Between the hips of a small wheeled robot, an extra battery pack of up to 2 kg has to lie flat and be strapped down. The pack is up to 95 mm deep and 190 mm wide, in a soft sleeve, with its middle at y = 13. Two slotted rails carry the part. Their tops are at z = 0, they are 20 mm wide, centred on x = ±108, and take M5 nuts. Posts 20 mm square rise from or beside them at y = −36 and y = 52, also centred on x = ±108. Behind the rear posts, everything from x = ±98 outward is taken, and between x = −98 and x = 98 a 4 mm aluminium plate crosses above the part at y = 62 to 66, from z = 36 to z = 76. The straps are 18 mm wide and 2 mm thick. Two are needed a year, for dry indoor use.

A pack in a soft sleeve should lie on something that neither conducts nor cuts, so I use 4 mm acetal sheet, cut by laser.

The middle is 194 mm wide and 124 mm deep, and passes between the posts with 1 mm to spare on each side. Wings 66 mm deep reach out over the rails in the gap between front and rear posts, also with 1 mm at each end. Two M5 screws hold each wing.

Four slots, 22 x 4 mm, let the straps through. They stand 104 mm apart front to back, so the pack fits between them. Behind a pack of the full 95 mm that is taller than 32 mm, the crossing plate leaves only 1.5 mm for the 2 mm strap; such a pack has to be set 1 mm further forward, for which the slots have room. With 20 N in the middle of the 216 mm between screws, the sheet sags a little over 2 mm, which a strapped pack does not mind.

CAD program (build123d, mm):

```python
"""Shelf. For a larger pack; its wings lie on the shelf rails, between the posts."""

import math
from build123d import *

BAR = 20
CLEAR = {2.5: 2.9, 3: 3.4, 4: 4.5, 5: 5.5}  # ISO 273
HIP_RAIL_X = 108
FRONT_POST_Y = -36
SHELF_T, SHELF_FRONT, SHELF_BACK, SHELF_SCREWS = 4, -48, 76, (-10, 25)
STRAP_W, STRAP_T, STRAP_SLOTS = 18, 2, (-38, 64)
SHORT_STRAP = (-14, 48, 205, 20)
LONG_STRAP = (82, 20, 268, 50)
OUTPUT_H = 6
YOKE_T = 4
YOKE_W = 120
ROLL_FACE_Y = YOKE_W / 2 + OUTPUT_H
REAR_POST_Y = ROLL_FACE_Y - YOKE_T - BAR / 2

inner, wing = HIP_RAIL_X - BAR / 2 - 1, (FRONT_POST_Y + BAR / 2 + 1, REAR_POST_Y - BAR / 2 - 1)
with BuildPart() as shelf:
    with BuildSketch() as plan:
        with Locations((0, SHELF_FRONT)):
            Rectangle(2 * inner, SHELF_BACK - SHELF_FRONT, align=(Align.CENTER, Align.MIN))
        with Locations((0, wing[0])):
            Rectangle(2 * HIP_RAIL_X + BAR, wing[1] - wing[0], align=(Align.CENTER, Align.MIN))
        fillet(plan.vertices(), 2)
        with Locations(*[(side * HIP_RAIL_X, y) for side in (-1, 1) for y in SHELF_SCREWS]):
            Circle(CLEAR[5] / 2, mode=Mode.SUBTRACT)
        with Locations(*[(strap[0], y + math.copysign(STRAP_T / 2, y)) for strap in (SHORT_STRAP, LONG_STRAP) for y in STRAP_SLOTS]):
            SlotCenterToCenter(STRAP_W, 2 * STRAP_T, mode=Mode.SUBTRACT)
    extrude(amount=SHELF_T)

result = shelf.part
```
